- Soft gripping face of a prosthetic thumb, opposite the fingertips. 600 a year.
- y is toward the nail, z along the thumb.
- It sits on a cast aluminium tip core, plated with nickel. The core's edge faces the pad along a line from y = 1.8 at z = 73 to y = -0.5 at z = 88, and on toward y = -1.2 at z = 100, as far as the end of the thumb. The two must meet flush there, about 15 mm wide at z = 80.
- Below, the core ends the pad along a line from y = -13 at z = 72 to y = 1.8 at z = 73. The corner where this line meets the other is rounded by 5 mm.
- A rib 3 mm wide stands out from the core into the pad, to y = -6 at z = 71 and y = -6.5 at z = 90. From there it slopes back to the core at about z = 92.5, and that corner is rounded by 2 mm. It has a cross hole of 2.5 mm at y = -3.3, z = 83.
- It presses on objects with up to 35 N and is dragged sideways over them.
- Skin contact, sweat, all-day use.

A pad that is only glued to a smooth face peels when it is dragged sideways. This one is silicone moulded directly onto the core. The silicone flows round the rib and through its cross hole, so a plug of 2.5 mm ties both sides together. But the plug holds only the middle, and silicone doesn't stick to bare nickel: the edges, some 7 mm to each side, would lift when dragged. So every face of the core that the pad covers is degreased and coated with a primer for silicone before moulding.

The outside goes on from the core in one smooth skin, which keeps the joint flush. The pad is fullest near z = 80, where it is 16 mm wide and reaches y = -10.6. That leaves a little over 4 mm of soft material ahead of the rib: enough to wrap round an edge, while the rib stops the pad from rolling away under load. At 35 N on a patch of 10 x 10 mm the pressure is 0.35 MPa.

Toward the end it narrows and closes in a rounded tip at z = 97.4, so that small things can be picked up. Silicone also suits skin and sweat.

The part in CadQuery (millimetres):

```python
"""Thumb pad."""

import math
import cadquery as cq

FAR = 150  # cutters reach this far
TIP_RIB_W = 3
THUMB_TIP_ROWS = [(63, -7.4, 7.4, -7.5, 9.8, 3, 2.6), (71, -7.9, 7.9, -9.4, 8.6, 2.8, 2.5), (80, -8, 8, -10.6, 4.8, 2.4, 2.3), (88, -7.2, 7.2, -10.4, 2.4, 2.2, 2.2),
                  (93.4, -5.4, 5.4, -8.6, 0.8, 2, 2), (96.4, -3, 3, -6.2, -0.8, 2, 2), (97.4, -0.7, 0.7, -4, -2.8, 2, 2)]
THUMB_PAD_SEAM = [(-13, 72), (1.8, 73), (-0.5, 88), (-1.2, 100)]


def across(points, corner, radius, width=FAR):
    """A side view (y, z) drawn out along x, with one corner rounded."""
    return (
        cq.Workplane("YZ")
        .polyline(points)
        .close()
        .extrude(width / 2, both=True)
        .edges(cq.selectors.NearestToPointSelector((0, *corner)))
        .fillet(radius)
    )


def row_at(rows, share):
    """The row at a share of the way along a body, on curves that never overshoot the given rows."""
    steps = [math.hypot(b[0] - a[0], max(abs(v - u) for u, v in zip(a[1:5], b[1:5]))) for a, b in zip(rows, rows[1:])]
    rates = [[(v - u) / h for u, v in zip(a, b)] for a, b, h in zip(rows, rows[1:], steps)]
    slopes = [rates[0], *([2 * p * q / (p + q) if p * q > 0 else 0 for p, q in zip(a, b)] for a, b in zip(rates, rates[1:])), rates[-1]]
    s, k = share * sum(steps), 0
    while k < len(steps) - 1 and s > steps[k]:
        s, k = s - steps[k], k + 1
    t, h = s / steps[k], steps[k]
    return [(1 + 2 * t) * (1 - t) ** 2 * a + t * (1 - t) ** 2 * h * p + t * t * (3 - 2 * t) * b + t * t * (t - 1) * h * q for a, b, p, q in zip(rows[k], rows[k + 1], slopes[k], slopes[k + 1])]


def skin_point(row, angle):
    """A point of a row's outline: 0 to pi runs over the back, 0 to -pi over the front."""
    z, x0, x1, front, back, full_back, full_front = row
    mid = (front + back) / 2
    high, power = (back - mid, full_back) if angle > 0 else (front - mid, full_front)
    rise = round(abs(math.sin(angle)), 12) ** (2 / power)
    x = (x0 + x1) / 2 + (x1 - x0) / 2 * math.copysign(abs(math.cos(angle)) ** (2 / power), math.cos(angle))
    return cq.Vector(x, mid + rise * high, z)


def spaced(points, count):
    """Points at even steps along a fine line of points."""
    run = [0]
    for a, b in zip(points, points[1:]):
        run.append(run[-1] + (b - a).Length)
    spots = []
    for k in range(1, count):
        s = run[-1] * k / count
        i = sum(r <= s for r in run) - 1
        spots.append(points[i] + (points[i + 1] - points[i]) * ((s - run[i]) / (run[i + 1] - run[i])))
    return [points[0], *spots, points[-1]]


def row_wire(row, count):
    edges = []
    for side in (1, -1):
        points = spaced([skin_point(row, side * k * math.pi / 200) for k in range(201)], count)
        step = (points[1] - points[0]).Length
        ways = [cq.Vector(0, way * side * step, 0) for way in (1, -1)]
        edges.append(cq.Edge.makeSpline(points, tangents=ways, parameters=[float(k) for k in range(count + 1)], scale=False))
    return cq.Wire.assembleEdges(edges)


def body(rows, count=8, sections=14):
    """A smooth solid along z through rows."""
    return cq.Solid.makeLoft([row_wire(row_at(rows, k / (sections - 1)), count) for k in range(sections)])


THUMB_RIB, THUMB_KEY = [(2, 71), (-6, 71), (-6.5, 90), (0.5, 93)], (-3.3, 83)


def thumb_tip_skin():
    return cq.Workplane(obj=body(THUMB_TIP_ROWS, count=6, sections=18))


def thumb_pad_field():
    key = cq.Workplane("YZ").center(*THUMB_KEY).circle(2.5 / 2).extrude(5, both=True)
    rib = across(THUMB_RIB, THUMB_RIB[2], 2, TIP_RIB_W).cut(key)
    seam = [*THUMB_PAD_SEAM, (THUMB_PAD_SEAM[0][0], THUMB_PAD_SEAM[-1][1])]
    return across(seam, THUMB_PAD_SEAM[1], 5).cut(rib)


result = thumb_tip_skin().intersect(thumb_pad_field())
```
